On a robot's carriage, an energy chain starts from a fixed end bracket that needs a level seat beside a steel mast. Take the middle of the mast's upright face, at the seat's height, as datum. The face is 5 mm sheet and ends 76 mm to the left. The bracket's M5 screws lie 88 and 108 mm to the left, at 87 and 153 mm out from the face; its body reaches 175 mm out, and its first pin is 140 mm to the left.

From there the chain runs further left without support: about 2.2 kg with its cables, centred 590 mm left of the datum. Other cables climb the face from 18 mm left of the datum onward, and must stay free. The yearly need is 40.

The seat lies mostly beyond the mast's edge, so it can only be held where it overlaps the face. I make it a flat plate of S235, 120 x 175 x 8 mm, laser-cut and welded on by its edge.

It runs from 140 mm left, under the chain's first pin, to 20 mm left, just short of the climbing cables. Less the 3 mm corner radius, that leaves 53 mm of straight edge on the mast to weld. The 175 mm depth carries the bracket's full width.

The chain's weight twists this root: 22 N x 0.54 m = 12 N m. In a 53 x 8 mm section that is about 11 MPa; at 4 mm thickness it would be four times as much, with far more twist. The thickness also gives the four M5 threads 8 mm of grip, so the bracket is screwed on from above without nuts.

CAD program (CadQuery, mm):

```python
"""Mast shelf. Its origin lies on the mast's face, 140 mm left of the brief's datum and 8 mm below the seat; x runs toward the datum, y out from the face, z up."""

import cadquery as cq

SIDES = (-1, 1)
MAST_BACK = -120
SHELF_L, SHELF_W, SHELF_T = 120, 175, 8
CHAIN_END_SCREWS = (32, 52)
CROSS_CHAIN_WIDTH = 110

chain_end_holes = [(x, j * (CROSS_CHAIN_WIDTH / 2 - 22) - MAST_BACK) for x in CHAIN_END_SCREWS for j in SIDES]

result = (
    cq.Workplane("XY")
    .box(SHELF_L, SHELF_W, SHELF_T, centered=False)
    .edges("|Z")
    .fillet(3)
    .faces(">Z")
    .workplane(origin=(0, 0, SHELF_T))
    .pushPoints(chain_end_holes)
    .hole(5)
)
```
